A forestry head hangs from its boom by a link with two crossed eyes, and each eye needs a pin. The link is 80 mm wide, in a fork with an 81 mm gap and 131 mm over its outside faces. All bores are 35 mm.

The link swings up to 60° each way, all day, in wet and grit. Size the pin for the joint's static rating of 45 kN, spread over the link's width; the hanging weight is under 5 kN. Grease must reach the link's bore from outside the fork, through an M6 nipple. A fitter should be able to pull the pin in the field with hand tools. 120 a year.

The 45 kN bends the pin between fork and link. Half of it on a lever of 33 mm is 0.74 kNm, or about 175 MPa in a 35 mm shaft, while shear is only 23 MPa. 42CrMo4 carries that easily, and it can be induction hardened against wear from the swinging link.

The pin is turned, hardened, then ground to 34.92 mm, which leaves 0.08 mm of play in the bores. Zinc flake keeps rust off.

A 45 mm head, 5 mm thick, stops one end. A standard circlip holds the other, in a 33 mm groove that starts 0.7 mm beyond the fork so that it goes on without force. The shank ends 6 mm past the fork, leaving metal behind the groove.

Grease enters at the head through a 5 mm way along the axis. A 4 mm cross hole lets it out 47 mm below the head, inside the link's bore, which spans 25.5 to 105.5 mm.

CAD program (CadQuery, mm):

```python
"""Crane pin."""

import cadquery as cq

PIVOT_D, PIN_D, LEVER_D = 35, 25, 50  # main pivots; cylinder and arm pins; the pin of the jaws' lever
PIN_PLAY = 0.08
END_PLAY = 0.7
CIRCLIPS = {PIN_D: (23.9, 1.2, 3, 4.4), PIVOT_D: (33, 1.5, 3.9, 5.6), LEVER_D: (47, 2, 5.1, 6.9)}  # DIN 471: groove, thickness, width, lug
PIN_ENDS = {PIN_D: 5, PIVOT_D: 6, LEVER_D: 7}  # from the far lug's face to the end of a headed pin
EDGE_BREAK = 0.8
NIPPLE_THREAD, NIPPLE_DEPTH, GREASE_WAY, CROSS_WAY, CROSS_WAY_UP = 6, 9, 5, 4, 3
FORK_W = 131

PINS = {
    "Crane pin": (PIVOT_D, FORK_W, 45, 5, 55),
}


def headed_pin(d, grip, head_d, head_h, way):
    groove, ring = CIRCLIPS[d][:2]
    pin = (
        cq.Workplane("XY")
        .circle(head_d / 2)
        .extrude(head_h)
        .faces("<Z")
        .workplane()
        .circle((d - PIN_PLAY) / 2)
        .extrude(grip + PIN_ENDS[d])
        .edges("<Z or >Z")
        .chamfer(EDGE_BREAK)
    )
    pin = pin.cut(  # DIN 471 groove
        cq.Workplane("XY", origin=(0, 0, -grip - END_PLAY))
        .circle(d / 2)
        .circle(groove / 2)
        .extrude(-ring - 0.1)
    )
    if way:
        pin = pin.faces(">Z").workplane(origin=(0, 0, head_h)).cboreHole(GREASE_WAY, NIPPLE_THREAD, NIPPLE_DEPTH, way)
        pin = pin.cut(
            cq.Workplane("YZ", origin=(0, 0, head_h - way + CROSS_WAY_UP))
            .circle(CROSS_WAY / 2)
            .extrude(d)
        )
    return pin


result = headed_pin(*PINS["Crane pin"])
```
